- Job: keeps wheel spray out of a vehicle's hull over the left front wheel, and out of the battery bay behind it.
- Datum: floor midway between the axles; x left, y rearward, z up, in mm.
- Surfaces set by the adjoining hull panels: a wall at y −345, from a foot that slants from z 291 at x 160 to z 535 at x 708, up to z 668; a ramp from there to y −553, z 743; a level roof at z 743, forward to a slanting front panel at y −1044 to −906. They span x 160 (380 at the roof) to about 740.
- Tyre: rises to about z 727 at full bump and sweeps back to about y −350 at full lock, at hub height, where it passes below the wall's foot.
- A suspension strut passes upright through the roof at x 445, y −700. Its spring is 87 mm in diameter, its spring seats 96. The strut tilts slightly, and cooling air must enter round it.
- Stones, mud, water.
- 25 a year.

Three surfaces meet along two straight lines, so one sheet with two bends can make them all. Separate plates would put two welds where the tyre throws stones.

I use 2.28 mm 5052-H32, which bends to a 3 mm inside radius without cracking and welds to the rest of the hull. From the ramp, the wall turns down by 70 degrees and the roof levels out by 20. Both bends cross the sheet from edge to edge, so it doesn't tear at their ends, and they run to 0.1 mm from its corners. Stopping 2 mm short would leave four open notches, the larger two 5 mm long and up to 5 and 3 mm wide. One wedge stays open at the inner end of the lower bend, where the wall's edge slants away: 5 mm long and up to 3 mm wide. The gaps at the other three ends are at most 1 mm wide. The welder closes the wedge with filler rod first, then runs the seams to the adjoining panels over all four; they must be filled, or spray gets in.

The strut's hole is 108 mm. That leaves 6 mm round the 96 mm upper spring seat as it goes through at assembly, and 10.5 mm round the spring in use, for tilt and for air. No seal closes it, so spray can enter too, and what lies above must stand water.

The tyre comes within about 15 mm of the roof, so nothing may hang below it: the underside stays smooth.

The model, in FreeCAD:

```python
"""Left front arch."""

import math
import FreeCAD as App
import Part
from FreeCAD import Vector

SKIN, HULL_BEND = 2.28, 3  # hull sheet, aluminium, and its inside radius
SEAM = 0.05  # root gap of a welded seam, each side
RELIEF = 0.1  # a bend stops so far short of a corner; the seam welds fill what stays open
Y, Z = Vector(0, 1, 0), Vector(0, 0, 1)
AXLE_Y = 700
KEEL_X, KEEL_Z, KEEL_TOP = 160, 291, 520
ROOF_X, FRONT_ROOF = 380, 743  # the wheel arch's roof begins at ROOF_X
WALL_Y = 345  # the walls of the battery bay
FRONT_KNEE = (-553, 668)  # y where the roof starts to fall, z where it meets the wall
SIDE_X, BAND_Z, NOSE_BAND_Z = 718, 856, 876  # the deck's edge, and the seam under its band
CREASE_X, CREASE_Z, SILL_X, SILL_Z = 741, 715, 708, 535
NOSE_X, NOSE_Y, CORNER_Y = 279, -1112, -942
CHEEK_LEAN = 0.22  # set back for each mm down
STRUT_X = 445
STRUT_HOLE = 108


def sides(outline):
    return list(zip(outline, outline[1:] + outline[:1]))


def normal(outline):
    return sum((a.cross(b) for a, b in sides(outline)), Vector()).normalize()


def inward(outline, k):
    """The way into an outline from its edge k."""
    a, b = sides(outline)[k]
    return normal(outline).cross(b - a).normalize()


def turn(outline, k, way):
    """By how much the sheet turns at edge k into a facet that leaves it along way, in radians."""
    a, b = sides(outline)[k]
    along = (b - a).normalize()
    return math.pi - inward(outline, k).getAngle(way - along * way.dot(along))


def seam(outline, k, way):
    """How far edge k stands back to meet its neighbour corner to corner, ready for welding."""
    return SKIN / 2 * math.tan(turn(outline, k, way) / 2) + SEAM


def inset(outline, backs):
    """The corners of an outline with each edge moved inward."""
    lines = []
    for k, ((a, b), back) in enumerate(zip(sides(outline), backs)):
        u = inward(outline, k)
        lines.append((a + u * back, (b - a).normalize(), u))
    return [p + d * ((q - p).dot(u) / d.dot(u)) for (p, d, _), (q, _, u) in zip(lines[-1:] + lines, lines)]


def polygon(points):
    return Part.Face(Part.makePolygon(points + points[:1]))


def plate(corners):
    n = normal(corners)
    return polygon([p - n * (SKIN / 2) for p in corners]).extrude(n * SKIN)


def bend(edge, u, other, v):
    """The bend between the edges of two plates that run inward along u and v."""
    a, b = edge
    way, length = (b - a).normalize(), (b - a).Length
    lo, hi = sorted((p - a).dot(way) for p in other)
    a, b = a + way * (max(lo, 0) + RELIEF), a + way * (min(hi, length) - RELIEF)
    hollow = (v - u * v.dot(u)).normalize()
    half = hollow * (SKIN / 2)
    strip = polygon([a - half, b - half, b + half, a + half])
    angle = 180 - math.degrees(u.getAngle(v))
    return strip.revolve(a + hollow * (HULL_BEND + SKIN / 2), hollow.cross(u), angle)


def side(y, z):
    """A point on the left side, above or below its crease."""
    x, edge = (SIDE_X, BAND_Z) if z >= CREASE_Z else (SILL_X, SILL_Z)
    return Vector(CREASE_X + (x - CREASE_X) * (z - CREASE_Z) / (edge - CREASE_Z), y, z)


def cheek(x, z):
    return Vector(x, NOSE_Y + (x - NOSE_X) * (CORNER_Y - NOSE_Y) / (SIDE_X - NOSE_X) + CHEEK_LEAN * (NOSE_BAND_Z - z), z)


def flank(z):
    """The half width of the hull where it widens from the keel to the roof."""
    return KEEL_X + (ROOF_X - KEEL_X) * (z - KEEL_TOP) / (FRONT_ROOF - KEEL_TOP)


# The wall of the battery bay, the ramp above it, and the roof
y, (knee_y, knee_z) = -WALL_Y, FRONT_KNEE
low = [Vector(flank(knee_z), y, knee_z), side(y, knee_z)]
high = [Vector(ROOF_X, knee_y, FRONT_ROOF), side(knee_y, FRONT_ROOF)]
crease = side(y + (knee_y - y) * (CREASE_Z - knee_z) / (FRONT_ROOF - knee_z), CREASE_Z)
wall = [Vector(KEEL_X, y, KEEL_Z), side(y, SILL_Z), low[1], low[0], Vector(KEEL_X, y, KEEL_TOP)]
ramp = [*low, crease, *high[::-1]]
roof = [*high, cheek(side(0, FRONT_ROOF).x, FRONT_ROOF), cheek(ROOF_X, FRONT_ROOF)]

# Setbacks at the two bends
wall_back = (HULL_BEND + SKIN / 2) * math.tan(turn(ramp, 0, inward(wall, 2)) / 2)
roof_back = (HULL_BEND + SKIN / 2) * math.tan(turn(ramp, 3, inward(roof, 0)) / 2)

# The roof's front edge butts on the face of the cheek
cheek_normal = normal([cheek(0, 0), cheek(1, 0), cheek(0, 1)])
cheek_back = SKIN / 2 * (1 + abs(cheek_normal.z)) / abs(inward(roof, 2).dot(cheek_normal)) + SEAM

side_up = side(0, BAND_Z) - side(0, FRONT_ROOF)
flank_down = Vector(KEEL_X - ROOF_X, 0, KEEL_TOP - FRONT_ROOF)

wall_corners = inset(wall, [
    seam(wall, 0, Y),  # bilge
    seam(wall, 1, Y),  # lower side
    wall_back,
    seam(wall, 3, -Y),  # flank
    seam(wall, 4, -Y),  # keel
])
ramp_corners = inset(ramp, [
    wall_back,
    seam(ramp, 1, Y),  # lower side
    seam(ramp, 2, Y),  # upper side
    roof_back,
    seam(ramp, 4, -Y),  # flank
])
roof_corners = inset(roof, [
    roof_back,
    seam(roof, 1, side_up),
    cheek_back,
    seam(roof, 3, flank_down),
])

wall_bend = bend(sides(ramp_corners)[0], inward(ramp, 0), sides(wall_corners)[2], inward(wall, 2))
roof_bend = bend(sides(ramp_corners)[3], inward(ramp, 3), sides(roof_corners)[0], inward(roof, 0))

liner = plate(ramp_corners).multiFuse([plate(wall_corners), plate(roof_corners), wall_bend, roof_bend]).removeSplitter()
liner = liner.cut(Part.makeCylinder(STRUT_HOLE / 2, 16, Vector(STRUT_X, -AXLE_Y, FRONT_ROOF - 8), Z))

result = liner
Part.show(result)
```
